- Job: line the hollow centre of a robot joint, so that its leads never touch the fast rotor, and carry the output's turn back to an encoder.
- Datum: the tube's front stop, a shoulder in the output disc. Distances run rearward from it, in mm.
- Output disc: bore 28.06 from 0 to 14.5; the tube turns with it.
- Rubber lead grip: made for a 25 bore, at 2 to 5.5.
- Seal: grips a 28 diameter at 14.5 to 15.5.
- Rotor: bore 29 from 16 to 124, up to 3220 rpm.
- Encoder hub with a magnetic ring: bore 27.8, nominally at 129.3 to 138.6. The tube must leave it 1.5 of travel either way for setting; it is then locked by two M2 set screws, 90° apart, at 132.6.
- A fixed wall stands at 139.1. The hub is set to a reader that is fixed too, so it stays 0.5 clear of this wall; the 1.5 of travel is for the tube, whose end may come to lie further forward or back.
- Load: only seal drag and the twist of the leads. Some grease at the front.
- 600 a year.

The neighbours leave a thin tube: 28 outside gives 0.5 mm of air all round in the rotor, and the grip's 25 bore leaves a 1.5 wall. With so little load, drawn 304 tube will do, if it is annealed after the last draw. It does not rust, and annealed it is barely magnetic beside the encoder ring; cold drawing alone would leave it magnetic.

I saw it 137.6 long. That stops 1.5 short of the fixed wall, as much as the hub's setting range. The edges of both ends are broken by 0.3, inside and out: on a sharp end a burr can cut the leads, and jam the hub, which has only 0.04 play. The front 14.5 mm is bonded into the disc with a gap of 0.03 a side. Drawn tube can be 0.1 over or under size, and oversize it would not go in, so this end is skimmed to 28.00 at most; the glue fills what an undersize tube leaves. Even 0.03 a side, over the 14.2 mm behind the broken edge, lets the tube lean by 0.49 mm at the rotor's rear end, nearly all the air there. A jig must hold it true to the disc while the glue sets.

The last 9.8 mm are turned to 27.76, so the hub slides with 0.04 play over its whole range. Two flats at right angles, 13.65 from the axis, take the set screws. Burrs then stay below the sliding surface, and the hub is clocked. The flats are 7.5 long and cover the screws at both ends of the setting. 1.15 mm of wall remains under them.

The part in CadQuery (millimetres):

```python
"""Cable tube 32. Turns with the output and shields the harness from the rotor shaft; the output encoder's hub slides on its rear end.
z = 0 is the back of the gear. The brief's datum, the tube's front stop, lies at z = 55, and its distances run toward -z."""

import cadquery as cq

PLAY = 0.04  # off every pilot's diameter
EDGE = 0.3  # broken off both ends, inside and out, for the leads and the hub
BOARD = 1.6
GROOVE_DEPTH = 2.5
CODE_RING, READER, READING_GAP = 1.2, 0.9, 0.4  # thickness of a ring, of its chip, and of the air between them
HUB_FLANGE, HUB_PILOT, HUB_COLLAR = 1, 0.8, 3  # of the hubs that carry the code rings
REAR_PLATE = 10
HUB_SLIDE, TUBE_FLAT = 1.5, 0.25  # the output's hub can be set so far each way on the cable tube; the depth of the tube's flats

gear_length = 42
front_wall = 5
stack, winding = 22, 5
tube_d, tube_bore = 28, 25
tube_bearing_width = 4
sensor_length = 16
standoff = 22

stack_front = -front_wall - 1 - winding
plate_front = stack_front - stack - winding - 1
plate_back = plate_front - REAR_PLATE
sensor_board = plate_back - standoff
sensor_top = sensor_board - BOARD
# The motor's code ring faces the front of the sensor board, the output's its back; each is bonded to a seat.
output_ring_seat = sensor_top - READER - READING_GAP - CODE_RING
tube_bearing_front = output_ring_seat - HUB_FLANGE - HUB_COLLAR - 0.5
tube_bearing_back = tube_bearing_front - tube_bearing_width
neck_front = tube_bearing_back - 0.5
hub_face = gear_length + sensor_length
tube_front = hub_face - GROOVE_DEPTH - 0.5
tube_back = neck_front + HUB_SLIDE
tube_seat_d = tube_d - 0.2
tube_seat_end = output_ring_seat + HUB_PILOT + HUB_SLIDE
tube_flat = tube_seat_d / 2 - TUBE_FLAT


def ring(outside_d, inside_d, low, high):
    return cq.Workplane("XY", origin=(0, 0, low)).circle(outside_d / 2).circle(inside_d / 2).extrude(high - low)


tube = (
    ring(tube_d, tube_bore, tube_seat_end, tube_front)
    .union(ring(tube_seat_d - PLAY, tube_bore, tube_back, tube_seat_end))
    .faces("<Z or >Z").edges().chamfer(EDGE)
)

flat = (
    cq.Workplane("XY")
    .box(2, tube_d, output_ring_seat - tube_back, centered=(False, True, False))
    .translate((tube_flat, 0, tube_back))
)
for angle in (0, 90):
    tube = tube.cut(flat.rotate((0, 0, 0), (0, 0, 1), angle))

result = tube
```
